Spring force has to reach a live copper post without the springs touching its voltage, so an insulating piece is needed between them, 20,000 a year. It rests on a 25.8 mm mica washer, taken as zero, backed by a copper head 22 mm across; the post's 8 mm stem runs up through it, a sleeve of 26.3 mm bore surrounds it, a steel washer (13 mm bore, 20 mm outside, 1.3 mm thick) lies on it at 3 mm and must be centred, springs of 14.2 mm bore follow up to 7.5 mm, and the terminal's underside is at 13.45 mm. The load is 5.7 kN, entering near the springs' bore, with 1200 V between stem and washer and up to 150 °C in dry nitrogen.

Alumina keeps its strength and insulation at 150 °C and does not creep, so the spring force stays. It is weak in tension, so it is shaped to be squeezed: a flat flange, 26.1 mm across and 3 mm thick, between washer and mica.

A neck of 12.4 mm stands 9 mm above the flange, with an 8.3 mm bore for the stem and a 2 mm wall. It centres the steel washer and shields the stem from washer and springs. From the stem over the neck's top and down to the washer the surface path is almost 10 mm. The neck ends 1.45 mm below the terminal.

The piece has no undercuts, so it is pressed and fired, then the flange is ground parallel and its rim to 26.1 mm, as firing holds only about 1%, or 0.26 mm, and the sleeve leaves 0.2 mm. A 0.3 mm radius at the neck's root reaches 13 mm across, all of the washer's bore, so a sharp-edged washer that uses any of its 0.3 mm play to either side rides up on the radius and loads the ceramic with that edge. The washer's designer is therefore asked for a 0.4 mm chamfer on its bore, on the side toward the flange. Even pushed against the neck, the washer then bears on the flange only from 0.4 mm out, 0.1 mm clear of the radius. The insulator's other edges have 0.2 mm chamfers against chipping.

The model, in build123d:

```python
"""Thrust insulator. Stock is what the flange has over its size before grinding."""

from build123d import *

PLAY = 0.2  # across, round the loose pieces of the stack
CHIP = 0.2  # chamfer that keeps a ceramic's edges from chipping
THRUST_T, THRUST_BORE, THRUST_R = 3, 8.3, 0.3  # alumina flange
SHROUD_D, SHROUD_L = 12.4, 9  # its neck parts the stem from washer and springs
TUBE_BORE = 28.5
LOCATOR_WALL = 1
LOCATOR_D = TUBE_BORE - PLAY
LOCATOR_BORE = LOCATOR_D - 2 * LOCATOR_WALL
COAT_D = THRUST_D = LOCATOR_BORE - PLAY
UP = (Align.CENTER, Align.CENTER, Align.MIN)
stock = 0

with BuildPart() as insulator:
    with Locations((0, 0, -stock)):
        Cylinder(THRUST_D / 2 + stock, THRUST_T + 2 * stock, align=UP)
    Cylinder(SHROUD_D / 2, THRUST_T + SHROUD_L, align=UP)
    Hole(THRUST_BORE / 2)
    root = (0, SHROUD_D / 2, THRUST_T + stock)
    chamfer(insulator.edges().filter_by(GeomType.CIRCLE).sort_by_distance(root)[1:], CHIP)
    fillet(insulator.edges().sort_by_distance(root)[0], THRUST_R)

result = insulator.part
```
